- Mounts a gearmotor behind a steel crossbeam, in line with the spindle it drives, and closes the spindle's bearing housing.
- Datum: the beam's rear face. The beam is 4 mm thick, with a loose 52.4 mm hole and four 6.6 mm holes in line with the housing's threads.
- In front of the beam: housing with a 52 mm bore and four M6 threads on a 104 mm circle. The rear bearing's outer ring begins 3 mm inside it and needs some end play.
- Motor: 90 mm square flange, pilot 40 × 3, four 6.6 mm holes on a 73.5 mm square, shaft 30 long.
- The spindle ends 18 mm behind the datum. A 40 mm collar turns on it, with a set screw that stands 0.5 mm proud. In its bore, a bolt head sits 6.5 mm in front of the datum; the shaft must not touch it, but must keep it from backing out.
- Torque 30 N·m at peak, motor 3 kg, 120 N thrust from the bearing.
- Warm, dry. 300 a year.

Motor and spindle share rigid, keyed shafts, so their axes must agree. The beam's hole is loose and can't help. I turn the bracket from 6061 with its front spigot and the motor's pilot bore in one chucking. The spigot, 51.98 mm, passes through the beam into the housing's own bore. It ends 2.95 mm inside and holds the bearing's outer ring with a little play, so the screws always clamp the beam.

The length of 25 mm follows from the shaft. Its end then lies 5 mm in front of the datum, 1.5 mm behind the bolt's head: close enough to trap the bolt, but not touching. The motor's pilot also stays 4 mm clear of the spindle's end. The 44 mm bore leaves 2 mm round the collar, and 1.5 mm over its set screw.

Both sets of four screws fall on a 104 mm circle, so I turn them 45° apart in a 118 mm disc. At 30 N·m each screw sees 30 / (4 × 0.052) = 144 N.

CAD program (CadQuery, mm):

```python
"""Motor bracket. The motor's face lies in z = 0, the beam's rear face (the datum) in z = 25, and +z points to the front."""

from math import cos, radians, sin
import cadquery as cq

PRESS = 0.02
CLEAR = {2: 2.4, 3: 3.4, 4: 4.5, 5: 5.5, 6: 6.6, 8: 9}
CRADLE_T = 4
BEARING_6205 = (25, 52, 15, 33.6)
HOUSING_FLANGE_D = 118
HOUSING_PCD = 104
HOUSING_SCREWS = [(HOUSING_PCD / 2 * cos(radians(a)), HOUSING_PCD / 2 * sin(radians(a))) for a in range(0, 360, 90)]
BRACKET_L, BRACKET_BORE, BRACKET_SPIGOT = 25, 44, 3  # its spigot centres the motor in the housing's bore, and shuts the bearings in
GEARHEAD_PITCH = 73.5
GEARHEAD_PILOT = 40
GEARHEAD_SCREWS = [(i * GEARHEAD_PITCH / 2, k * GEARHEAD_PITCH / 2) for i in (-1, 1) for k in (-1, 1)]
BRACKET_END = BRACKET_L + CRADLE_T + BRACKET_SPIGOT - 0.05
BRACKET = [(GEARHEAD_PILOT, 0, 0.5), (HOUSING_FLANGE_D, 0, 0.5), (HOUSING_FLANGE_D, BRACKET_L, 0.5), (BEARING_6205[1] - PRESS, BRACKET_L), (BEARING_6205[1] - PRESS, BRACKET_END, 0.4), (BRACKET_BORE, BRACKET_END, 0.3), (BRACKET_BORE, 4), (GEARHEAD_PILOT, 4)]


def chamfered(profile):
    """A turned profile as plain (diameter, z) corners."""
    spots, corners = [cq.Vector(p[0] / 2, p[1]) for p in profile], []
    for k, (point, spot) in enumerate(zip(profile, spots)):
        cuts = [spot + (spots[(k + way) % len(spots)] - spot).normalized() * point[2] for way in (-1, 1)] if len(point) > 2 else [spot]
        corners += [(2 * cut.x, cut.y) for cut in cuts]
    return corners


bracket = (
    cq.Workplane("XZ")
    .polyline([(d / 2, z) for d, z in chamfered(BRACKET)])
    .close()
    .revolve(360, (0, 0, 0), (0, 1, 0))
    .copyWorkplane(cq.Workplane("XY", origin=(0, 0, BRACKET_L)))
    .pushPoints(GEARHEAD_SCREWS)
    .hole(6)
    .pushPoints(HOUSING_SCREWS)
    .hole(CLEAR[6])
)

result = bracket
```
